- The sliding jaw of a drill press vise, pushed by a screw. 3,000 a year.
- Datum: y from the plate seat, positive toward the work; z from the table.
- Plate: 152.4 wide, lower edge z 39, M6 screws at x ±55, z 62.5.
- Bed: ways at z 31.5; slot 39 wide between lips whose undersides are at z 15.
- Keeper below: 52 wide, y −48 to 22, two M6 screws at y −38.5 and 2.5.
- Screw at z 56 from behind: tip 15.8 diameter, 13 long, ending at y −5 on a pad 15.5 × 1.5. A 5 mm ball at y −9.8, z 47 sits in the tip's groove, held by an M6 × 25 screw from below.
- At full opening the jaw straddles a housing 70 wide and must stop on it at y −17, z 44.
- Load: 5 kN from the screw, resisted by the work up to z 80.
- Oil and chips.

The jaw takes 5 kN at z 56 and gives it to work as high as z 80, so it needs depth behind the plate and a long guide below. It is sand cast in iron, with draft on its back, and milled on the working faces.

The tongue is 38.85 mm wide, for 0.15 mm play in the slot, and 58.5 mm long. Its underside is at z 14.85, which gives the keeper the same play under the lips. A brace 120 mm wide ties the tongue's nose to the jaw under the plate.

The back is recessed 73 mm wide to pass round the housing, which leaves 15 mm of iron in the middle. The ends stay thicker, about 24 mm at the foot. A small rib in the recess reaches y −17 and is the end stop.

The 16 mm socket leaves a 3.5 mm floor, backed by the plate. Ball and keeper screws all enter from below.

The model, in CadQuery:

```python
"""Movable jaw. Origin at floor level, under the middle of the plate seat."""

from math import radians, tan
import cadquery as cq

WIDTH = 152.4
BED_Z = 31.5
FOOT_Z = 17.5
STEP_Z = 29
DRAFT = 1.5
CAST_R = 3
ROOT_R = 2
EDGE_R = 1
SLOT_W = 39
TRACK_Z = 15
HOUSING_Z = 82
HOUSING_FOOT, HOUSING_TOP = (71, 4, 76.5), (65, 9, 74)  # width, front y, rear y; these, FIXED_FACE_Y, JAW_Y and TIP_Y are measured from the handle end of the base, not from the plate seat
PAD_SLOPE = 25
OPENING = 171.5
GAP = 49.5
FIXED_FACE_Y, PLATE_T, PLATE_Z, LEDGE = 274, 10, 39, 4
JAW_TOP_Z, JAW_STEP_Z, JAW_TOP_T, JAW_STEP_T, JAW_NECK_T, JAW_LEAN = 82, 78.5, 9, 13, 18.5, 6.5
PLATE_SCREW_X = 55
PLATE_SCREW_Z = 62.5
PLATE_GRIP = 12
COUNTERBORE_D = 12
RECESS_W, RECESS_T, RIB_W, RIB_H, RIB_Z = 73, 15, 36, 6, 44
TONGUE_W, TONGUE_BACK, TONGUE_Z = SLOT_W - 0.15, 49, TRACK_Z - 0.15
NOSE, BRACE_W, BRACE_RISE = 9.5, 120, 11  # the tongue's nose and the brace over it, under the plate
KEEPER_SCREWS_Y = (-38.5, 2.5)
KEEPER_TAP = 11.5
M6 = 6
M6_CLEAR = 6.6
M6_CORE = 5
AXIS_Z = 56
SOCKET_D = 16
SOCKET_FLOOR = 3.5
THRUST_PAD_T = 1.5
BALL_D = 5
BALL_AT = 4.8
BALL_PLAY = 0.5
NECK_D = 12
BALL_HOLE_D, BALL_SCREW_L, BALL_TAP_Z = 5.1, 25, 46.3
PLATE_SCREWS = [(x, PLATE_SCREW_Z) for x in (-PLATE_SCREW_X, PLATE_SCREW_X)]
JAW_Y = FIXED_FACE_Y - GAP - PLATE_T
TIP_Y = JAW_Y - SOCKET_FLOOR - THRUST_PAD_T
BALL_Y, BALL_Z = TIP_Y - JAW_Y - BALL_AT, AXIS_Z - NECK_D / 2 - BALL_D / 2 - BALL_PLAY
BALL_SEAT_Z = BALL_Z - BALL_D / 2 - BALL_SCREW_L  # the screw under the ball is run home on its head, and leaves the ball its play
HOUSING_REAR_Y = HOUSING_FOOT[2] + (HOUSING_TOP[2] - HOUSING_FOOT[2]) * (RIB_Z - RIB_H / 3 - FOOT_Z) / (HOUSING_Z - FOOT_Z)
RIB_T = FIXED_FACE_Y - OPENING - PLATE_T - HOUSING_REAR_Y
SLOPE = tan(radians(DRAFT))


def corner(point):
    return cq.selectors.NearestToPointSelector((0, *point))


def side_profile(points, half_width):
    """A (y, z) outline extruded across the jaw, centred on x = 0."""
    return cq.Workplane("YZ", origin=(-half_width, 0, 0)).polyline(points).close().extrude(2 * half_width)


def jaw_outline(seat, way, foot):
    """Top and back of either jaw as (y, z), from the plate seat down to the height of its foot."""
    steps = [(0, JAW_TOP_Z), (JAW_TOP_T, JAW_TOP_Z - JAW_TOP_T * SLOPE), (JAW_STEP_T, JAW_STEP_Z),
             (JAW_NECK_T, JAW_STEP_Z - (JAW_NECK_T - JAW_STEP_T) * SLOPE), (JAW_NECK_T + (JAW_STEP_Z - foot) * tan(radians(JAW_LEAN)), foot)]
    return [(seat + way * t, z) for t, z in steps]


def jaw_blank(stock=0):
    """The movable jaw above its tongue; `stock` stands on the faces that are machined."""
    back = jaw_outline(0, -1, BED_Z - stock)
    side = [(stock, JAW_TOP_Z), *back[1:], (LEDGE, BED_Z - 1.4 * stock), (LEDGE, PLATE_Z + stock), (stock, PLATE_Z + stock)]
    blank = (
        side_profile(side, WIDTH / 2 + 2 * stock)
        .edges(corner(back[1]) + corner(back[2])).fillet(CAST_R)
        .edges(corner(back[3])).fillet(EDGE_R)
    )
    # Recess that passes round the housing, and the rib that stops against it
    mouth = (RECESS_W + 1) / 2
    root = mouth - RECESS_T * SLOPE
    recess = (
        cq.Workplane("XY")
        .polyline([(-mouth, -2 * RECESS_T), (mouth, -2 * RECESS_T), (root, -RECESS_T), (-root, -RECESS_T)])
        .close()
        .extrude(JAW_TOP_Z)
        .edges("|Z and >Y").fillet(ROOT_R)
    )
    rib = (
        cq.Workplane("XZ", origin=(0, -RECESS_T, RIB_Z))
        .slot2D(RIB_W, RIB_H)
        .extrude(RIB_T - RECESS_T, taper=PAD_SLOPE)
    )
    return blank.cut(recess).union(rib)


def tongue_blank(stock=0):
    """The tongue that runs in the slot; its top has draft toward the tail, which stays as cast."""
    tail, nose, root = -TONGUE_BACK, NOSE + stock, (-RECESS_T, STEP_Z)
    side = [(tail, TONGUE_Z - stock), (stock, TONGUE_Z - 1.6 * stock), (nose, TONGUE_Z - 1.4 * stock), (nose, BED_Z),
            (-RECESS_T, BED_Z), root, (tail, STEP_Z + (tail + RECESS_T) * SLOPE)]
    return (
        side_profile(side, TONGUE_W / 2 + 2 * stock)
        .edges(corner(root) + corner((tail, STEP_Z))).fillet(ROOT_R)
    )


def brace_blank(stock=0):
    """The middle of the ledge, which runs out over the tongue's nose and slopes back toward the ends."""
    side = [(stock, BED_Z - 1.4 * stock), (NOSE + stock, BED_Z - stock), (NOSE + stock, PLATE_Z + 0.8 * stock), (stock, PLATE_Z + stock)]
    plan = (
        cq.Workplane("XY")
        .polyline([(-BRACE_W / 2, LEDGE), (0, 0), (BRACE_W / 2, LEDGE), (0, LEDGE + BRACE_RISE)])
        .close()
        .extrude(AXIS_Z)
    )
    return side_profile(side, BRACE_W / 2).intersect(plan)


jaw = (
    tongue_blank()
    .edges("|Z and >Y").fillet(CAST_R)
    .union(jaw_blank())
    .union(brace_blank())
)
jaw = (
    jaw.copyWorkplane(cq.Workplane("XZ", origin=(0, -RECESS_T, AXIS_Z)))
    .hole(SOCKET_D, RECESS_T - SOCKET_FLOOR)
    .copyWorkplane(cq.Workplane("XZ", origin=(0, -2 * PLATE_GRIP, 0)))
    .pushPoints(PLATE_SCREWS)
    .cboreHole(M6_CLEAR, COUNTERBORE_D, PLATE_GRIP, 2 * PLATE_GRIP)
)
# From below: two keeper screws, and the ball with its screw
rear, front = KEEPER_SCREWS_Y
for y, d, top in ((rear, M6, STEP_Z), (front, M6, TONGUE_Z + KEEPER_TAP), (front, M6_CORE, TONGUE_Z + KEEPER_TAP + 2),
                  (BALL_Y, COUNTERBORE_D, BALL_SEAT_Z), (BALL_Y, M6_CLEAR, BED_Z), (BALL_Y, M6, BALL_TAP_Z), (BALL_Y, BALL_HOLE_D, AXIS_Z)):
    jaw = jaw.cut(cq.Workplane("XY", origin=(0, y, 0)).circle(d / 2).extrude(top))

result = jaw
```
